Meltwater from a refrigerator's coil, up to 2 litres a day, collects in the machine bay and is evaporated slowly by a hot pipe, because there is no drain. The container for it stands loose on a 1.2 mm sheet floor with two 27 mm holes side by side, 160 mm apart. From the midpoint between them, a 20 mm hose ends 140 mm to the left and 54 mm to the rear, 75 mm above the floor. The pipe, up to 80 °C, lies in a flat loop about 280 mm wide and 160 mm from front to rear, centred 5 mm to the right of that midpoint, with its underside 8 mm above the floor. The container must not slide from under the hose when the refrigerator is rolled about; 3,000 a year.

PP stands the 80 °C and constant water, and vacuum forming needs only a cheap one-sided tool at this volume. The formed wall is 2.2 mm.

The pan is 340 x 200 mm at the rim and 50 mm high. That holds about 331 x 191 x 48 mm = 3 litres, more than a day's water. The sides lean by 5° and the floor's edge is rounded by 10 mm, so the pan leaves its tool easily. The pipe loop fits inside, about 5.5 mm above the pan's floor, and the hose ends above the rim, about 18 mm inside it.

Two dimples, 24 mm across and 6.5 mm deep, are formed into the floor and drop into the holes. They leave 1.5 mm of play each way, so the pan stays under the hose without any fastener.

The part in OpenSCAD (millimetres):

```openscad
// Water pan. Its two dimples stand in holes of the sheet floor, and keep it under the hose.

$fn = 96;

COVE = 10;
WATER_PAN = [340, 200, 50];
CORNER_R = 18;
FORM_DRAFT = 5;
WATER_PAN_T = 2.2;
DIMPLE_D = 24;
DIMPLE_H = 6.5;
DIMPLE_PITCH = 160;

eps = 0.01;

// A round boss with drafted wall and rounded top edge; its foot reaches down by sink.
module drafted_boss(r, h, fillet, sink = 0) {
    steps = $fn / 4;
    arc_x = r - (h - fillet) * tan(FORM_DRAFT) - fillet / cos(FORM_DRAFT);
    arc = [
        for (i = [0 : steps])
            let (a = FORM_DRAFT + (90 - FORM_DRAFT) * i / steps)
            [arc_x + fillet * cos(a), h - fillet + fillet * sin(a)]
    ];
    foot = sink > 0 ? [[0, -sink], [r, -sink], [r, 0]] : [[0, 0], [r, 0]];

    rotate_extrude()
        polygon(concat(foot, arc, [[0, h]]));
}

// The outside of a formed tray, or with an inset its inside, upside down.
module tray_form(size, inset, sink = 0) {
    hull()
        for (x = [-1, 1], y = [-1, 1])
            translate([x * (size[0] / 2 - CORNER_R), y * (size[1] / 2 - CORNER_R), 0])
                drafted_boss(CORNER_R - inset, size[2] - inset, COVE - inset, sink);
}

module water_pan_form(inset, sink = 0) {
    tray_form(WATER_PAN, inset, sink);

    // dimples
    for (x = [-1, 1])
        translate([x * DIMPLE_PITCH / 2, 0, WATER_PAN[2] - inset])
            drafted_boss(DIMPLE_D / 2 - inset, DIMPLE_H, COVE / 2 - inset, eps);
}

difference() {
    water_pan_form(0);
    water_pan_form(WATER_PAN_T, eps);
}
```
